Our carriage pulls itself along a fixed rack on the front of a steel beam. The rack is yours; 40 a year.

Datum: the rack's middle, and the beam's front face. The pinion has module 2, 20 teeth, a 20 degree pressure angle and a face 15 mm wide. Its axis is parallel to the beam's face and square to the travel, 33 mm in front of the face. It travels from 374 mm left to 358 mm right of the middle, and 2 mm further each way onto the buffers. The beam ends 477 mm to the left and 483 mm to the right.

The beam's front wall is only 1.2 mm thick. Fixings can come from inside the beam, and nothing may stand in front of the teeth. The drive pushes along the rack with up to 140 N and away from it with 51 N. The room is dusty and the teeth have no cover.

The pinion's pitch radius is 20 mm, so the pitch line lies 13 mm from the beam. Adding one module of tooth height gives 15 mm, a standard square bar, and its other side matches the 15 mm pinion face. I use C45, which stands open running in dust better than mild steel. Strength is no issue: 140 N on the tip of one tooth is about 10 MPa at its root.

With 140 teeth the rack is 880 mm long, so the pinion stays over 60 mm from either end.

Nothing may show in front, so six M4 threads are tapped from behind, 145 mm apart. The body under the tooth gaps is 10.5 mm thick, and the drilled holes end about 2 mm short of the gaps. An M4 x 6 screw through the 1.2 mm wall still has 4.8 mm of thread. One 4 mm dowel at the middle fixes the position along the beam.

The model, in CadQuery:

```python
"""Rack."""

from math import pi, radians, tan
import cadquery as cq

TAP_DRILL = {3: 2.5, 4: 3.3, 5: 4.2, 6: 5}
POINT = 118  # drill point
DOWEL_D = 4
REAM_STOCK = 0.1
MODULE = 2
PRESSURE = 20
PITCH = pi * MODULE
RACK_TEETH, RACK_BAR, RACK_FACE, RACK_SCREW_STEP = 140, 15, 15, 145
RACK_THREAD = 6.2
RACK_DRILL = 7.5
RACK_DOWEL_IN = 7
RACK_L = RACK_TEETH * PITCH
DRIVE_X = 345
RACK_X = DRIVE_X - 57 * PITCH
RACK_SCREWS = [RACK_X + (k - 2.5) * RACK_SCREW_STEP for k in range(6)]


def blind_hole(d, depth, core, core_depth):
    """A tapped or reamed hole up from z = 0, with its deeper core hole and the drill's point."""
    tip = core_depth + core / 2 / tan(radians(POINT / 2))
    return (
        cq.Workplane("XZ")
        .polyline([(0, 0), (d / 2, 0), (d / 2, depth), (core / 2, depth), (core / 2, core_depth), (0, tip)])
        .close()
        .revolve(360, (0, 0), (0, 1))
    )


def dowel_seat(d, depth):
    return blind_hole(d, depth, d - REAM_STOCK, depth + 0.5)


lean = tan(radians(PRESSURE))
mouth, root, floor = PITCH / 4 + MODULE * lean, PITCH / 4 - 1.25 * MODULE * lean, RACK_BAR - 2.25 * MODULE

profile = [(-RACK_L / 2, 0), (-RACK_L / 2, floor)]
for i in range(RACK_TEETH):
    left = -RACK_L / 2 + i * PITCH
    right = left + PITCH
    profile += [(left + root, floor), (left + mouth, RACK_BAR), (right - mouth, RACK_BAR), (right - root, floor)]
profile += [(RACK_L / 2, floor), (RACK_L / 2, 0)]

rack = cq.Workplane("XZ").polyline(profile).close().extrude(RACK_FACE / 2, both=True)

screw_hole = blind_hole(4, RACK_THREAD, TAP_DRILL[4], RACK_DRILL)
for x in RACK_SCREWS:
    rack = rack.cut(screw_hole.translate((x - RACK_X, 0, 0)))

result = rack.cut(dowel_seat(DOWEL_D, RACK_DOWEL_IN))
```
